Small flap lids close the two ports through which hot sealant returns to a tank. Each lid, a 3 mm steel sheet about 176 mm wide, swings on an M8 bolt that passes through two fixed knuckles with 70 mm between them. The bolt's axis is 8 mm from the flat plate the lid closes on. Needed: the lid's own bearing on that bolt, between the knuckles. It carries little more than the lid's weight, but it works hot and unlubricated. With two lids a machine, that makes 300 a year.

The 8 mm between axis and plate sets the outside size: a tube of 16 mm diameter would rub. I take 14 mm, which clears the plate by 1 mm. With a 2.5 mm wall the bore is 9 mm, so an M8 bolt turns freely in it even with some sealant on the thread.

The length is 68 mm, which leaves 1 mm at each knuckle. S235 tube welds directly to the lid's edge, and a wall close to the lid's thickness stands the heat of that weld. The only work is a saw cut and deburring. It is painted together with the lid, against rust; even a coat of 0.1 mm inside leaves a bore of 8.8 mm, so the bolt still turns freely.

CAD program (FreeCAD, mm):

```python
"""Lid tube."""

import FreeCAD as App
import Part
from FreeCAD import Vector

LID_TUBE = (14, 2.5)
LID_TUBE_LENGTH = 68

size = LID_TUBE
length = LID_TUBE_LENGTH

outer = Part.makeCylinder(size[0] / 2, length)
bore = Part.makeCylinder(size[0] / 2 - size[1], length)

result = outer.cut(bore)
Part.show(result)
```
